This spacer holds a valve's stepper motor 21 mm behind a mounting block and carries the sensor that reads the valve's position. The motor's face is the datum: 42 mm square, with four M3 threads 4.5 mm deep on a 31 mm square and a 22 mm pilot 2 mm high. Two M3 screws come through the block, 15 mm either side of the axis on the horizontal centreline, and enter 4.5 mm. A slotted disc 20.5 mm across turns 8 mm from the datum. The sensor reads it from below; its ears are 16 x 10 x 2 mm with two M2 screws 11 mm apart, seated 14.2 mm from the axis, and its fork, 5 x 10 mm, reaches 7 mm inward. Nothing may stand outside the motor's 42 mm square. Torque is 210 N mm. We build 1,500 pumps a year, with one spacer in each.

The motor must run true to the valve, so one bore of 22.05 mm goes right through: it centres the pilot and clears the disc by 0.8 mm. That trues the motor to the spacer only: the block's two screws place the spacer, and their 3.2 mm clearance holes let it sit about 0.1 mm off the valve's axis. The valve's shaft tilts in its bearing to take that up. The rest is a 42 mm square block of 6061, 21 mm long, milled with 5 mm corner radii.

The motor's screws enter from the front through counterbores 5 mm deep. That leaves 16 mm under the heads, so M3 x 20 screws reach 4 mm into the motor's 4.5 mm threads. The block's screws find M3 threads 6 mm deep in the front face.

The sensor sits in a pocket 18 x 13 mm milled from below, deep enough that ears and screw heads stay inside the square. A window 6.4 x 12.4 mm lets the fork through to the disc, between two M2 threads. Both have 2.5 mm corner radii for the cutter.

The part in FreeCAD (millimetres):

```python
"""Motor adapter. The motor's face lies on z = 0, and z points to the front; the pump's up is y."""

import FreeCAD as App
import Part
from FreeCAD import Vector

UNF, UNC = 6.35, 2.845  # 1/4-28 UNF; 4-40 UNC
PITCH = {2: 0.4, 2.5: 0.45, 3: 0.5, 4: 0.7, UNF: 0.907, UNC: 0.635}
CLEAR = {2: 2.2, 2.5: 2.7, 3: 3.2}
RUN_OUT = 1  # drilled below the thread of a blind hole
CBORE = 6  # for an M3 cap screw
MOTOR = 42
MOTOR_R = 5
MOTOR_PITCH = 31
MOTOR_HOLES = [(x * MOTOR_PITCH / 2, y * MOTOR_PITCH / 2) for x in (-1, 1) for y in (-1, 1)]
SENSOR_PITCH = 11
SEAT_SCREWS = [(-15, 0), (15, 0)]
SEAT_THREAD = 6
ADAPTER_Y = 17
VALVE_MOTOR_Y = 38
ADAPTER_CBORE = 5
PILOT_BORE = 22.05
ADAPTER_T = VALVE_MOTOR_Y - ADAPTER_Y
INDEX_Y = 30
SENSOR_R, SENSOR_POCKET, SENSOR_WINDOW = 14.2, (18, 13, 2.5), (6.4, 12.4, 2.5)


def rounded_box(width, height, radius, depth):
    """A box centred on the z axis, standing on z = 0, with its upright edges rounded."""
    box = Part.makeBox(width, height, depth, Vector(-width / 2, -height / 2, 0))
    return box.makeFillet(radius, [e for e in box.Edges if e.BoundBox.ZLength > depth / 2])


def tapped(d, depth, top):
    """A blind thread, down from top."""
    down = Vector(0, 0, -1)
    thread = Part.makeCylinder(d / 2, depth, top, down)
    drill = Part.makeCylinder((d - PITCH[d]) / 2, depth + RUN_OUT, top, down)
    return thread.fuse(drill)


adapter = rounded_box(MOTOR, MOTOR, MOTOR_R, ADAPTER_T)
cuts = [Part.makeCylinder(PILOT_BORE / 2, ADAPTER_T)]
for x, y in MOTOR_HOLES:
    hole = Part.makeCylinder(CLEAR[3] / 2, ADAPTER_T, Vector(x, y, 0))
    cbore = Part.makeCylinder(CBORE / 2, ADAPTER_CBORE, Vector(x, y, ADAPTER_T - ADAPTER_CBORE))
    cuts.append(hole.fuse(cbore))
for x, y in SEAT_SCREWS:
    cuts.append(tapped(3, SEAT_THREAD, Vector(x, y, ADAPTER_T)))

# the sensor's seat: x along x, y along z, z outwards along -y
sensor = App.Placement(
    Vector(0, -SENSOR_R, VALVE_MOTOR_Y - INDEX_Y), App.Rotation(Vector(1, 0, 0), 90)
).toMatrix()
cuts.append(rounded_box(*SENSOR_POCKET, MOTOR / 2).transformed(sensor))
window = rounded_box(*SENSOR_WINDOW, SENSOR_R / 2).translated(Vector(0, 0, -SENSOR_R / 2))
cuts.append(window.transformed(sensor))
for x in (-SENSOR_PITCH / 2, SENSOR_PITCH / 2):
    screw = Part.makeCylinder(2 / 2, SENSOR_R / 2, Vector(x, 0, -SENSOR_R / 2))
    cuts.append(screw.transformed(sensor))

for tool in cuts:
    adapter = adapter.cut(tool)

result = adapter.removeSplitter()
Part.show(result)
```
